This cover closes the gear room of a mini servo and hangs it in a helicopter frame; from the middle of the servo's underside (x along, z up) it stands at z = 17.2 on a case of 35.1 x 15.1 mm, and four 1.6 mm screws come up at x = ±15.5, y = ±5.5 to z = 20.8. It carries a 6 x 12 x 3 bearing at x = -8.8 from z = 25.25 (254 N sideways), a 3.5 mm bush, 1.45 long, at x = -0.4 from z = 25.15 (120 N) round a 1.8 pin to z = 28, and a 1.2 pin at x = 7.1 to z = 27.6, and presses down a gear deck whose lips end at z = 19.7. Five pads on the deck's edge fit the gear room's walls size for size, and so centre the cover. Rubber mounts with waists 1.6 high and 4.4 across sit on a 42 x 7.5 pattern from z = 19.4, an arm turns above z = 29.8, and we need 20,000 a year.

Ears, bearing seat and pin seats all have to sit true to each other, so I mould them in one piece, in PA6-GF30. Walls are 1.0 and the roof 1.1, with 0.6 degrees of draft. The mould parts under the ears, and one core forms the whole gear room with its seats.

The bearing sits in a solid block, in a pocket of 11.96 for a light press. 254 N over 12 x 3 is only 7 MPa. The pocket's shoulder touches the outer ring alone, so the inner ring turns free. The bush is the harder case, at 120 / (3.5 x 1.45) = 24 MPa, so ribs brace its boss.

Five ribs reach 0.04 below the top of the deck's lips, and the screws nip the deck with them. The screw pilots run 8.4 and 10.2 deep, far past the screws' tips, to core out the thick corners. The ears are 1.6 thick to fill the mounts' waists, with 4.5 holes.

CAD program (build123d, mm):

```python
"""Top cover."""

import math
from collections import namedtuple
from build123d import *

BODY_L, BODY_W, BODY_H = 35.1, 15.1, 29
CORNER = 0.7                              # bevel on the upright corners
CASE_Z1 = 17.2
WALL, DRAFT = 1.0, 0.6                    # mouldings
SCREW_X, SCREW_Y = 15.5, 5.5              # case screws
SCREWS = [(sx * SCREW_X, sy * SCREW_Y) for sx in (-1, 1) for sy in (-1, 1)]
SCREW_WALL = 1.6                          # from a screw's axis to the room inside
CASE_SCREW_HOLE = 1.8
CASE_SCREW_PILOT = 1.35
PILOT_DEPTHS = {-SCREW_X: 10.2, SCREW_X: 8.4}  # they core the cover's corners nearly to the roof
Gear = namedtuple("Gear", "module teeth shift thinning addendum dedendum pressure_angle", defaults=(1, 1.25, 20))
DEEP_ROOT = 1.4                           # in modules
PINION_2, WHEEL_3 = Gear(0.3, 10, 0.4, 0.01, 0.85, DEEP_ROOT), Gear(0.3, 40, -0.35, 0.03)
PINION_3, OUTPUT_WHEEL = Gear(0.4, 12, 0.3, 0.01, 0.95), Gear(0.4, 30, -0.3, 0.02)


def pitch_r(gear):
    return gear.module * gear.teeth / 2


OUT_X = -8.8
MIDDLE_X = OUT_X + pitch_r(OUTPUT_WHEEL) + pitch_r(PINION_3)
REAR_X = MIDDLE_X + pitch_r(WHEEL_3) + pitch_r(PINION_2)
DECK_Z0 = 16
DECK_Z1 = 17.5
LIP_Z = 19.7
NOSE_X = -15.4
MIDDLE_PIN_D, MIDDLE_PIN_L, MIDDLE_PIN_Z = 1.8, 12, DECK_Z0  # it stands on the case's web
REAR_PIN_D, REAR_PIN_L, REAR_PIN_Z = 1.2, 8, 19.6
END_PLAY = 0.15
LEAD_IN = 0.15
BUSH_D = 3.5
BUSH_L = 1.45
BUSH_FLANGE_T = 0.25
BUSH_PRESS = 0.04
GEAR_1_Z = DECK_Z1 + BUSH_FLANGE_T
GEAR_1_L = 2.1
GEAR_2_Z = 18.8
GEAR_2_L = 6.1
GEAR_3_Z = GEAR_1_Z + GEAR_1_L
GEAR_3_L = 4.9
LOWER_BEARING, UPPER_BEARING = (4, 9, 2.5), (6, 12, 3)
POCKET_PRESS = 0.04
SHOULDER = 0.9
RELIEF = 0.2
OUT_Z, OUT_PLAY = DECK_Z1 - LOWER_BEARING[2], 0.15
SEAT_AT = 10.25
EAR_Z, EAR_T, EAR_W, EAR_SPAN, EAR_R = 19.4, 1.6, 14.4, 48, 0.8
MOUNT_X, MOUNT_Y, MOUNT_D, MOUNT_SLOT = 21, 3.75, 4.5, 1.7  # mini servo pattern, 42 x 7.5
BEVEL_L, BEVEL_H = 1.7, 1.1               # at the lead end of the roof
FACET_X, ROOF_X, ROOF_W, SHOULDER_Z = -7.5, 13.8, 7.4, 25.4
EDGE_R, ROOF_T = 0.5, 1.1
BOSS_STEPS = [(10.6, 0.25), (8.4, 0.5)]   # diameter and height over the roof
SHAFT_HOLE_D = 6.4
LABEL_X, LABEL_L, LABEL_W, LABEL_R, LABEL_T = 4.9, 12.2, 7.2, 1, 0.1
EAR_EDGE_R, EAR_BLEND = 0.25, 0.3
BLOCK_Z = GEAR_3_Z + GEAR_3_L + END_PLAY + BUSH_FLANGE_T   # underside of the block round the upper bearing
BLOCK_L, BLOCK_NOSE, PIN_BOSS_D, BUSH_BOSS_D, RIB_T = 7, 2.6, 3.2, 5.3, 0.8
RIB_XS, RIB_Y, RIB_NIP = (OUT_X + 4.2, 11.5), 5.5, 0.04    # ribs that the case screws draw into the deck's lips
UP = (Align.CENTER, Align.CENTER, Align.MIN)


def level(z):
    return Plane.XY.offset(z)


def octagon(length, width, corner):
    """The corners of a rectangle with bevelled corners, anticlockwise."""
    x, y = length / 2, width / 2
    quarter = [(x, y - corner), (x - corner, y)]
    half = quarter + [(-a, b) for a, b in reversed(quarter)]
    return half + [(-a, -b) for a, b in half]


def outline_points(inset=0):
    return octagon(BODY_L - 2 * inset, BODY_W - 2 * inset, CORNER - inset * (2 - math.sqrt(2)))


def room_points(wall, screw_wall=SCREW_WALL):
    """The room inside the walls; its corners are cut off round the case screws."""
    length, width = BODY_L - 2 * wall, BODY_W - 2 * wall
    return octagon(length, width, (length + width) / 2 - SCREW_X - SCREW_Y + screw_wall * math.sqrt(2))


def plate(points, z, radius=0):
    with BuildSketch(level(z)) as sketch:
        Polygon(*points, align=None)
        if radius:
            fillet(sketch.vertices(), radius)
    return sketch.sketch


def disc(x, y, z, d):
    with BuildSketch(level(z)) as sketch:
        with Locations((x, y)):
            Circle(d / 2)
    return sketch.sketch


def post(x, foot, top, d, draft):
    """A drafted round post on the centre line, d across at its free end, which may hang below its foot."""
    root = d / 2 + abs(top - foot) * math.tan(math.radians(draft))
    return Solid.make_cone(root, d / 2, abs(top - foot), Plane((x, 0, foot), z_dir=(0, 0, top - foot)))


def lead_in(x, z, d, way, depth=0.3, step=0.1):
    """The cone that opens the mouth at z of a hole d across, which runs up (way 1) or down (way -1)."""
    return Solid.make_cone(d / 2 + step, d / 2, depth, Plane((x, 0, z), z_dir=(0, 0, way)))


def edges_at(part, z):
    return part.edges().filter_by(lambda e: abs(e.bounding_box().min.Z - z) + abs(e.bounding_box().max.Z - z) < 1e-3)


def rim(part, z, d, x=0, y=0):
    """The round edge of diameter d about (x, y) at height z."""
    return part.edges().filter_by(GeomType.CIRCLE).filter_by(
        lambda e: abs(2 * e.radius - d) < 0.02 and (e.arc_center - Vector(x, y, z)).length < 1e-3)


def roof_planes():
    """The slanted faces of the roof, with their normals outward: bevel, tail slope and two facets."""
    lean = math.tan(math.radians(DRAFT))
    end, side = (size / 2 - (BODY_H - EAR_Z) * lean for size in (BODY_L, BODY_W))
    planes = [Plane((-end, 0, BODY_H - BEVEL_H), z_dir=(-BEVEL_H, 0, BEVEL_L)),
              Plane((ROOF_X, 0, BODY_H), z_dir=(BODY_H - SHOULDER_Z, 0, end - ROOF_X))]
    for s in (-1, 1):
        apex = Vector(FACET_X, s * side, BODY_H)
        ridge, shoulder = Vector(ROOF_X, s * ROOF_W / 2, BODY_H), Vector(end, s * side, SHOULDER_Z)
        planes.append(Plane(apex, z_dir=(ridge - apex).cross(shoulder - apex) * s))
    return planes


def cover_skin():
    """The top cover's outside above the ears' underside: a faceted core, grown by the edge radius."""
    foot = EAR_Z - 2 * EDGE_R
    with BuildPart() as skin:
        inset = EDGE_R - (EAR_Z - foot) * math.tan(math.radians(DRAFT))
        extrude(plate(outline_points(inset), foot), BODY_H - EDGE_R - foot, taper=DRAFT)
        for plane in roof_planes():
            split(bisect_by=plane.offset(-EDGE_R), keep=Keep.BOTTOM)
        offset(amount=EDGE_R, kind=Kind.ARC)
        split(bisect_by=level(EAR_Z), keep=Keep.TOP)
    return skin.part


def cover_room():
    """The gear room, before bosses and ribs; its draft closes by 0.02 onto the deck's pads."""
    with BuildPart() as room:
        extrude(plate(room_points(WALL), CASE_Z1), BODY_H - ROOF_T - CASE_Z1, taper=DRAFT)
        for plane in roof_planes():
            split(bisect_by=plane.offset(-ROOF_T), keep=Keep.BOTTOM)
    return room.part


pocket_d, pocket_top = UPPER_BEARING[1] - POCKET_PRESS, OUT_Z + SEAT_AT + UPPER_BEARING[2] + OUT_PLAY
rear_boss = GEAR_2_Z + GEAR_2_L + END_PLAY
ceiling = BODY_H - ROOF_T
wall_x, wall_y = BODY_L / 2 - WALL + 0.1, BODY_W / 2 - WALL + 0.1
skin = cover_skin()
with BuildPart() as ears:
    with BuildSketch(level(EAR_Z)):
        RectangleRounded(EAR_SPAN, EAR_W, EAR_R)
        with GridLocations(2 * MOUNT_X, 2 * MOUNT_Y, 2, 2):
            Circle(MOUNT_D / 2, mode=Mode.SUBTRACT)
        with GridLocations(EAR_SPAN, 2 * MOUNT_Y, 2, 2):
            Rectangle(MOUNT_D, MOUNT_SLOT, mode=Mode.SUBTRACT)
    extrude(amount=EAR_T)
    fillet(edges_at(ears, EAR_Z + EAR_T), EAR_EDGE_R)
    # Blends between the ears and the end walls
    root, top = BODY_L / 2 - (EAR_T + EAR_BLEND) * math.tan(math.radians(DRAFT)) + EAR_BLEND, EAR_Z + EAR_T
    with BuildSketch(Plane.XZ):
        with Locations((0, top + EAR_BLEND / 2)):
            Rectangle(2 * root, EAR_BLEND)
        with Locations((-root, top + EAR_BLEND), (root, top + EAR_BLEND)):
            Circle(EAR_BLEND, mode=Mode.SUBTRACT)
    extrude(amount=BODY_W / 2 - CORNER - 0.1, both=True)
with BuildPart() as room:
    add(cover_room())
    # Block round the upper bearing, pin bosses and the ribs that brace them
    nose = [(RIB_XS[0] - RIB_T / 4, -wall_y), (OUT_X + BLOCK_L, -BLOCK_NOSE)]
    block = [(-BODY_L / 2, -wall_y), *nose, *((x, -y) for x, y in reversed(nose)), (-BODY_L / 2, wall_y)]
    with BuildSketch(level(BLOCK_Z)):
        Polygon(*block, align=None)
        with Locations((MIDDLE_X, 0)):
            Circle(BUSH_BOSS_D / 2)
    extrude(amount=BODY_H - BLOCK_Z, mode=Mode.SUBTRACT)
    add(post(REAR_X, ceiling, rear_boss, PIN_BOSS_D, 1), mode=Mode.SUBTRACT)
    with Locations(((MIDDLE_X + REAR_X) / 2, 0, BLOCK_Z + 0.5)):
        Box(REAR_X - MIDDLE_X, RIB_T, ceiling - BLOCK_Z, align=UP, mode=Mode.SUBTRACT)
    with Locations((MIDDLE_X, 0, BLOCK_Z + 0.5), (REAR_X, 0, BLOCK_Z + 0.5)):
        Box(RIB_T, BODY_W, ceiling - BLOCK_Z, align=UP, mode=Mode.SUBTRACT)
    # Five ribs hold the deck down
    with BuildSketch(level(LIP_Z - RIB_NIP)):
        with Locations(*((x, side * (RIB_Y + wall_y) / 2) for x in RIB_XS for side in (-1, 1))):
            Rectangle(RIB_T, wall_y - RIB_Y)
        with Locations((NOSE_X - 0.1, 0)):
            Rectangle(wall_x + NOSE_X, RIB_T, align=(Align.MAX, Align.CENTER))
    extrude(amount=BODY_H - LIP_Z, taper=-DRAFT, mode=Mode.SUBTRACT)
with BuildPart() as cover:
    add(skin)
    extrude(cover.faces().sort_by(Axis.Z)[0], EAR_Z - CASE_Z1)
    add(ears.part)
    for d, h in BOSS_STEPS:
        extrude(disc(OUT_X, 0, BODY_H - EDGE_R, d), EDGE_R + h)
        chamfer(rim(cover, BODY_H + h, d, OUT_X), 0.15)
    with BuildSketch(level(BODY_H - LABEL_T)):
        with Locations((LABEL_X, 0)):
            RectangleRounded(LABEL_L + 0.2, LABEL_W + 0.2, LABEL_R + 0.1)
    extrude(amount=1, mode=Mode.SUBTRACT)
    add(room.part, mode=Mode.SUBTRACT)
    # Bearing pocket, whose shoulder touches the outer ring only
    extrude(disc(OUT_X, 0, BLOCK_Z, pocket_d), pocket_top - BLOCK_Z, mode=Mode.SUBTRACT)
    add(lead_in(OUT_X, BLOCK_Z, pocket_d, 1, 0.6), mode=Mode.SUBTRACT)
    extrude(disc(OUT_X, 0, pocket_top, pocket_d - 2 * SHOULDER), RELIEF / 2, mode=Mode.SUBTRACT)
    extrude(disc(OUT_X, 0, pocket_top, SHAFT_HOLE_D), 2, mode=Mode.SUBTRACT)
    # Seat of the bush, push-fit seats of both pins, and screw pilots
    extrude(disc(MIDDLE_X, 0, BLOCK_Z, BUSH_D - BUSH_PRESS), BUSH_L + 0.1, mode=Mode.SUBTRACT)
    add(lead_in(MIDDLE_X, BLOCK_Z, BUSH_D - BUSH_PRESS, 1, LEAD_IN), mode=Mode.SUBTRACT)
    for x, z, d, top in ((MIDDLE_X, BLOCK_Z + BUSH_L + 0.1, MIDDLE_PIN_D, MIDDLE_PIN_Z + MIDDLE_PIN_L),
                         (REAR_X, rear_boss, REAR_PIN_D, REAR_PIN_Z + REAR_PIN_L)):
        extrude(disc(x, 0, z, d), top + END_PLAY - z, mode=Mode.SUBTRACT)
        chamfer(rim(cover, z, d, x), 0.3)
    for x, y in SCREWS:
        with Locations((x, y, CASE_Z1)):
            end = CASE_SCREW_PILOT / 2 - PILOT_DEPTHS[x] * math.tan(math.radians(DRAFT))
            Cone(CASE_SCREW_PILOT / 2, end, PILOT_DEPTHS[x], align=UP, mode=Mode.SUBTRACT)
            Cone(CASE_SCREW_HOLE / 2, CASE_SCREW_PILOT / 2 - 0.1, 0.4, align=UP, mode=Mode.SUBTRACT)

result = cover.part
```
